The front of a left thigh brace needs a smooth outer cover that the wearer is content to be seen in. It lies on a metal band that bends round the thigh, 133 mm wide outside, with its front 62 mm ahead of the uprights and corners of 43 mm radius. Heights count from the knee axis. Another band ends at 142 mm. A muscle anchor, 32 mm wide and 42 mm high, stands on the metal at 267 mm, 6 mm outward of the middle, and its pull must not reach the cover. On the outer upright, 5 mm rivets pass at 156, 205 and 250 mm, and one more at 280 mm, 28 mm forward. Those at 156 and 280 mm also hold the loops of the thigh straps on top of the cover, and each strap pulls with up to 255 N. On the inner side, two 10 mm strap posts stand 18 mm forward at 156 and 190 mm. Twenty a year, each shaped to its wearer.

Since the metal underneath takes the muscles' load, the cover mainly has to keep its shape and look good. Gloss ABS sheet, 4 mm thick, is cut flat with some to spare, heated and draped over a form of the metal band's outside, 133 mm wide. Hot sheet shrinks by a per cent or more, which is 0.9 mm over the 94 mm between the outer rivets, so edge, window and holes are cut once it is cold. That needs no mould and brings its finish with it.

A window 33.5 × 43.5 mm clears the anchor by 0.75 mm all round, so the anchor stands on metal and never pushes on plastic. The strap posts pass through 10.2 mm holes and seat on the metal for the same reason. The outer side is held by the 5 mm rivets. Two of them carry strap loops as well. Even if the plastic took a strap's whole pull, that would be 255 / (5 × 4) = 13 MPa at the hole, and ABS yields at about 40 MPa.

The shell starts at 145 mm, just above the lower band, and rises to about 300 mm at the front and outside. Inside it sweeps down to about 210 mm, to stay clear of the groin and the other thigh. Its lower edge arches up to 238 mm across the front. The outline's corners are well rounded.

The model, in FreeCAD:

```python
"""Left thigh shell.

x runs outward from the middle between the uprights, y (v) to the rear from the uprights, and z (w) up from the knee axis.
"""

import math
import FreeCAD as App
import Part
from FreeCAD import Vector

THIGH_X, THIGH_HALF = 96, 60
BAR_T = 5
SHELL_T, SHELL_FRONT, SHELL_R = 4, 66, 45
ANCHOR_BAND_T = 4
SHELL_OUTLINE = [(-124, 145, 8), (-88, 145, 30), (-28, 230, 40), (10, 238, 60), (73, 231, 20), (101, 192, 20), (102, 145, 8), (124, 145, 8),
                 (124, 272, 15), (96, 299, 25), (-36, 301, 35), (-82, 218, 30), (-124, 206, 10)]
WINDOW_PLAY, WINDOW_R = 1.5, 1  # the upper anchor stands on the metal band, through a window of the shell
SHELL_RIVETS = (205, 250)
RIVET_D = 5
RIVET_HOLE = 5.1
THIGH_STRAPS = {"upper": (-28, 280, 190), "lower": (0, 156, 156)}  # v and w of the outer rivet, w of the inner strap post
POST_V = -18
POST_D = 10
POST_PLAY = 0.2
MUSCLE_X, MUSCLE_PITCH = 102, 48
CAP_FLATS = 16
ANCHOR_BASE = {"upper": 42, "lower": 28}
ANCHOR_W = MUSCLE_PITCH - CAP_FLATS
UPPER_ANCHOR_W = 267


def rounded(corners):
    """A face inside corners (x, y, radius)."""
    arcs = []
    for i, (x, y, radius) in enumerate(corners):
        corner = Vector(x, y, 0)
        before = (Vector(*corners[i - 1][:2], 0) - corner).normalize()
        after = (Vector(*corners[(i + 1) % len(corners)][:2], 0) - corner).normalize()
        half = before.getAngle(after) / 2
        reach = radius / math.tan(half)
        middle = corner + (before + after).normalize() * (radius / math.sin(half) - radius)
        arcs.append((corner + before * reach, middle, corner + after * reach))
    edges = []
    for i, arc in enumerate(arcs):
        edges.append(Part.LineSegment(arcs[i - 1][2], arc[0]).toShape())
        edges.append(Part.Arc(*arc).toShape())
    return Part.Face(Part.Wire(edges))


SHELL_HALF = THIGH_HALF + BAR_T / 2 + ANCHOR_BAND_T + SHELL_T / 2
BEND_X, BEND_V = SHELL_HALF - SHELL_R, SHELL_R - (SHELL_FRONT - SHELL_T / 2)  # axis of the outer bend
BEND_END = BEND_X + SHELL_R * math.pi / 2  # length round from the front's middle to the end of a bend
SHELL_SIDE = BEND_END - BEND_V  # length round from the front's middle to an upright
SHELL_HOLES = [(SHELL_SIDE + v, w, RIVET_HOLE) for v, w, _ in THIGH_STRAPS.values()] + [(SHELL_SIDE, w, RIVET_HOLE) for w in SHELL_RIVETS]
STRAP_HOLES = [(-SHELL_SIDE - POST_V, strap[2], POST_D + POST_PLAY) for strap in THIGH_STRAPS.values()]


def spot(s):
    """The sheet's placement at s from the front's middle: x along the course, y along the bends, z outward."""
    side, along = math.copysign(1, s), abs(s)
    turn = min(max(along - BEND_X, 0) / SHELL_R, math.pi / 2)
    x = side * (min(along, BEND_X) + SHELL_R * math.sin(turn))
    v = BEND_V - SHELL_R * math.cos(turn) + max(along - BEND_END, 0)
    heading = App.Rotation(Vector(0, 0, 1), math.degrees(side * turn))
    return App.Placement(Vector(x, v, 0), heading * App.Rotation(Vector(1, 0, 0), 90))


def section(s, low, high, half):
    """A rectangle across the sheet at s."""
    corners = [(low, -half), (high, -half), (high, half), (low, half), (low, -half)]
    return Part.makePolygon([spot(s).multVec(Vector(0, w, z)) for w, z in corners])


def straight(plate, low, high):
    """The flat part of the shell from low to high."""
    part = plate.common(Part.makeBox(high - low, 1000, 4 * SHELL_T, Vector(low, 0, -2 * SHELL_T))).Solids[0]
    middle = (low + high) / 2
    place = spot(middle) * App.Placement(Vector(-middle, 0, 0), App.Rotation())
    return part.transformed(place.toMatrix())


def bend(outline, start, end, x):
    """The bent part of the shell from start to end, round an upright axis at x."""
    count = 24
    rows = []
    for k in range(count + 1):
        s = start + (end - start) * k / count
        cut = outline.common(Part.makeLine(Vector(s, 0, 0), Vector(s, 1000, 0)))
        heights = [vertex.Y for vertex in cut.Vertexes]
        rows.append((s, min(heights), max(heights)))
    low, high = min(row[1] for row in rows) - 5, max(row[2] for row in rows) + 5
    wall = Part.Face(section(start, low, high, SHELL_T / 2)).revolve(Vector(x, BEND_V, 0), Vector(0, 0, 1), 90)
    loft = Part.makeLoft([section(*row, SHELL_T / 2 + 0.5) for row in rows], True, False, False, 8)
    return wall.common(loft).Solids[0]


outline = rounded(SHELL_OUTLINE)
window_s = MUSCLE_X - THIGH_X
window_x, window_y = (ANCHOR_W + WINDOW_PLAY) / 2, (ANCHOR_BASE["upper"] + WINDOW_PLAY) / 2
window = rounded([(window_s + i * window_x, UPPER_ANCHOR_W + j * window_y, WINDOW_R) for i, j in ((-1, -1), (1, -1), (1, 1), (-1, 1))])

plate = outline.translated(Vector(0, 0, -SHELL_T / 2)).extrude(Vector(0, 0, SHELL_T))
plate = plate.cut(window.translated(Vector(0, 0, -SHELL_T)).extrude(Vector(0, 0, 2 * SHELL_T)))

parts = [
    straight(plate, -BEND_END - 50, -BEND_END),
    bend(outline, -BEND_END, -BEND_X, -BEND_X),
    straight(plate, -BEND_X, BEND_X),
    bend(outline, BEND_X, BEND_END, BEND_X),
    straight(plate, BEND_END, BEND_END + 50),
]
piece = parts[0].multiFuse(parts[1:], 1e-4).removeSplitter()

for s, w, d in SHELL_HOLES + STRAP_HOLES:
    depth = SHELL_T + (0.8 if d > 2 * RIVET_D else 0.15)
    hole = Part.makeCylinder(d / 2, depth)
    hole.Placement = spot(s) * App.Placement(Vector(0, w, -depth / 2), App.Rotation())
    piece = piece.cut(hole)

result = piece
Part.show(result)
```
